- Trim down the spine of a toy spider's abdomen, in a colour that contrasts with the panel under it
- Datum: leg axle at the mid-plane; y rearward, z up, mm
- Sits on a curved back panel that slopes down to the rear; the panel is 1.1 thick, and a shell floor 1 thick lies directly under it
- Both are pierced on the centre line at y 32.2 and 38.5 by 1.9 holes that run along z
- The panel narrows to about 9 wide near y 38 and ends a little behind y 52
- No working load, but children will pick at its edges
- Needed: 200,000 a year

The strip only has to look right and stay on. It is ABS, injection moulded, and its underside follows the panel's curve with 0.05 mm left for glue. It is about 1.15 mm thick and runs from y 26 to 52, waisted to 4.4 mm where the panel is narrow and up to 10.8 mm wide behind that.

Two pegs, 1.8 mm across, point along z to suit the holes. They pass through the panel and the shell's floor, so they set the strip's place and angle while the glue cures, and they resist a fingernail sideways.

Three domed studs, 4.6, 5 and 3.4 mm across, decorate the top. Their faces follow the slope of the back, but their stems are drafted along z, and each dome is only as high as will still leave the mould that way. No slide is needed.

CAD program (FreeCAD, mm):

```python
"""Rear strip."""

import math
import FreeCAD as App
import Part
from FreeCAD import Vector

SKIN = [
    (-39, 18.6, 17, 9.4, 15.5, 2.2, 4), (-36, 18.6, 17, 6, 15.5, 2.2, 3.8), (-33, 18, 17, 4.2, 15.5, 2.2, 3.5), (-28, 16.6, 17, 2.6, 15.5, 2.2, 3),
    (-22, 15.2, 19, 2, 15.5, 2.2, 2.2), (-16, 17.9, 23, -4, 14.6, 2.1, 1.7), (-10, 20, 26.2, -14, 11, 2.1, 1.7),
    (-5, 21.1, 27.6, -19, 8.7, 2.1, 2.2), (0, 21.8, 27.8, -21.5, 6.4, 2.1, 2.5), (10, 22.5, 26, -24.3, 2.8, 2.1, 2.8),
    (20, 21.8, 22.3, -24.6, -0.9, 2.1, 3), (30, 18.8, 17, -22.8, -4.5, 2.1, 3), (38, 15.4, 10.8, -20.5, -7.4, 2.3, 3),
    (44, 12.8, 4.4, -18.7, -9.6, 2.6, 3.2), (50, 8.4, -3.6, -16.6, -11.8, 2.4, 2.8), (54, 4.9, -9.6, -15.5, -13.3, 2.1, 2.2),
    (56, 2.2, -12.6, -15, -14, 2, 2),
]
PANEL_DEPTH = 1
PANEL_WALL = 1.1
POCKET_DEPTH = PANEL_DEPTH + PANEL_WALL + 0.05
POCKET_WALL = 1
STRIP = [(0.4, 26), (4.4, 32.4), (2.3, 35.3), (2.2, 40.6), (4.5, 43.7, 1), (5.4, 46), (4, 49.2, 1), (0.5, 52.4)]
STUDS = [(32.2, 2.3), (44.5, 2.5), (48.2, 1.7)]  # y, radius
STRIP_PEGS = [32.2, 38.5]
PEG_D = 1.8


def blend(rows, y):
    """The row at y, on curves that pass through the given rows and never overshoot them."""
    y = min(max(y, rows[0][0]), rows[-1][0])
    k = min(sum(row[0] <= y for row in rows), len(rows) - 1) - 1
    step = rows[k + 1][0] - rows[k][0]
    t, values = (y - rows[k][0]) / step, []
    for i in range(1, len(rows[0])):
        a, b, c = ((rows[j + 1][i] - rows[j][i]) / (rows[j + 1][0] - rows[j][0]) for j in (max(k - 1, 0), k, min(k + 1, len(rows) - 2)))
        start, end = (2 * p * b / (p + b) if p * b > 0 else 0 for p in (a, c))
        values.append(rows[k][i] + step * t * (b * t * (3 - 2 * t) + start * (1 - t) ** 2 + end * t * (t - 1)))
    return values


def inset(rows, y, column, depth):
    """A column's curve at y, moved down by depth along its normal."""
    turns = [math.radians(a) for a in range(-80, 81, 4)]
    return (min if depth > 0 else max)(blend(rows, y + depth * math.sin(t))[column] - depth * math.cos(t) for t in turns)


def stations(first, last, count):
    """Places from first to last that close up toward the last, where the body rounds off."""
    return [first + (last - first) * math.sin(1.35 * k / count) / math.sin(1.35) for k in range(count + 1)]


def bulge(angle, full):
    """A point on a unit section: full 2 is a circle, 4 nearly a square."""
    c, s = math.cos(angle), math.sin(angle)
    r = (abs(c) ** full + abs(s) ** full) ** (-1 / full)
    return r * c, r * s


def spline(points, start, end):
    """A cubic curve through points at parameters 0, 1, 2..., with the given derivatives at its ends."""
    last = len(points) - 1
    poles = [points[0], points[0] + start * (1 / 3), *points[1:-1], points[-1] - end * (1 / 3), points[-1]]
    # Each sweep brings the curve closer to the points; 40 reach machine precision
    for _ in range(40):
        for k in range(1, last):
            before = 1 / 4 if k == 1 else 1 / 6
            after = 1 / 4 if k == last - 1 else 1 / 6
            poles[k + 1] = (points[k] - poles[k] * before - poles[k + 2] * after) * (1 / (1 - before - after))
    curve = Part.BSplineCurve()
    curve.buildFromPolesMultsKnots(poles, [4] + [1] * (last - 1) + [4], [float(k) for k in range(last + 1)], False, 3)
    return curve


def section(y, half, crease, top, full):
    """Half a section across y, from its widest line to its top or bottom, closed by a line; it leans in, for draft."""
    high = top - crease
    lean = min(0.035 * abs(high), 0.3 * half)
    points = [Vector((half - lean * s) * c, y, crease + high * s) for c, s in (bulge(math.pi * k / 12, full) for k in range(13))]
    start, end = (Vector(-lean, 0, way * high) * (math.pi / 12) for way in (1, -1))
    return Part.Wire([spline(points, start, end).toShape(), Part.LineSegment(points[-1], points[0]).toShape()])


def back_row(y, depth):
    crease, full = blend(SKIN, y)[3:5]
    return y, inset(SKIN, y, 0, depth), crease - 0.8 - 0.2 * depth, inset(SKIN, y, 1, depth), full


def back(depth):
    """The upper half of the body, depth under the skin. It runs a little past the seam."""
    rows = [back_row(y, depth) for y in stations(-24 - 0.2 * depth, SKIN[-1][0] - 1.2 * depth, 24)]
    return Part.makeLoft([section(*row) for row in rows], True, False, False, 8)


def on_back(x, y, depth):
    """The place on the back over x, y: centre, tilt from z and bearing from -y."""
    def height(x, y):
        _, half, crease, top, full = back_row(y, depth)
        return crease + (top - crease) * (1 - abs(x / half) ** full) ** (1 / full)
    across, along = height(x - 0.5, y) - height(x + 0.5, y), height(x, y + 0.5) - height(x, y - 0.5)
    return Vector(x, y, height(x, y)), math.degrees(math.atan(math.hypot(across, along))), math.degrees(math.atan2(across, along))


def facing(centre, tilt, bearing):
    """The placement at centre whose x runs down its slope."""
    turn = App.Rotation(Vector(0, 0, 1), bearing - 90) * App.Rotation(Vector(0, 1, 0), tilt)
    return App.Placement(centre, turn)


def stem(centre, tilt, bearing, r, long):
    """A drafted stem along z under a slanted round face."""
    wires = []
    for drop in (0, long):
        wide = r + 0.016 * drop
        oval = Part.Ellipse(Vector(0, 0, 0), wide, wide).toShape()
        oval.Placement = facing(centre - Vector(0, 0, drop), tilt, bearing)
        wires.append(Part.Wire([oval]))
    return Part.makeLoft(wires, True, True)


def dome(centre, tilt, bearing, r):
    """As high a dome on a slanted round face as will draw along z."""
    edge = min(86 - tilt, 60)
    ball = r / math.sin(math.radians(edge))
    cap = Part.makeSphere(ball, Vector(0, 0, 0), Vector(0, 0, 1), 89.5 - edge, 90, 360)
    sink = App.Placement(Vector(0, 0, -ball * math.cos(math.radians(edge))), App.Rotation())
    cap.Placement = facing(centre, tilt, bearing) * sink
    return cap


def both(points):
    """An outline from its left side."""
    return points + [(-p[0], *p[1:]) for p in points[::-1] if p[0]]


def outline(points, z, grow):
    """A closed wire at height z, grown outward. Curves run through the points that have a third value."""
    first = next(k for k, p in enumerate(points) if len(p) == 2)
    points = points[first:] + points[:first]
    corners = [Vector(p[0], p[1], z) for p in points]
    turn = math.copysign(1, sum(a.cross(b).z for a, b in zip(corners, corners[1:] + corners[:1])))
    normals = [(b - a).cross(Vector(0, 0, turn)).normalize() for a, b in zip(corners, corners[1:] + corners[:1])]
    corners = [c + (normals[k - 1] + normals[k]) * (grow / (1 + normals[k - 1].dot(normals[k]))) for k, c in enumerate(corners)]
    sharp = [k for k, p in enumerate(points) if len(p) == 2] + [len(points)]
    edges = []
    for a, b in zip(sharp, sharp[1:]):
        run = (corners + corners[:1])[a:b + 1]
        if len(run) == 2:
            curve = Part.LineSegment(*run)
        else:
            curve = Part.BSplineCurve()
            curve.interpolate(run)
        edges.append(curve.toShape())
    return Part.Wire(edges)


def prism(points, z0, z1, at, draft):
    """An outline drawn from z0 to z1; it has its size at z = at and narrows toward z1."""
    slope = math.tan(math.radians(draft)) * math.copysign(1, z1 - z0)
    return Part.makeLoft([outline(points, z, -slope * (z - at)) for z in (z0, z1)], True, True)


def post(at, d, z0, z1, draft):
    """A round post, d across at z0, that narrows toward z1."""
    high = abs(z1 - z0)
    return Part.makeCone(d / 2, d / 2 - high * math.tan(math.radians(draft)), high, Vector(*at, z0), Vector(0, 0, z1 - z0))


part = back(-0.2).common(prism(both(STRIP), -20, 30, at=5, draft=0.6))
for y, r in STUDS:
    centre, tilt, bearing = on_back(0, y, -0.6)
    part = part.fuse([stem(centre, tilt, bearing, r, 1.6), dome(centre, tilt, bearing, r - 0.1)])
part = part.cut(back(PANEL_DEPTH - 0.05))

peg_limit = back(0.3)
for y in STRIP_PEGS:
    z = on_back(0, y, 0.4)[0].z
    peg = post((0, y), PEG_D, z + 1.5, on_back(0, y, POCKET_DEPTH + POCKET_WALL)[0].z, 0.5)
    part = part.fuse(peg.common(peg_limit))

result = part.removeSplitter()
Part.show(result)
```
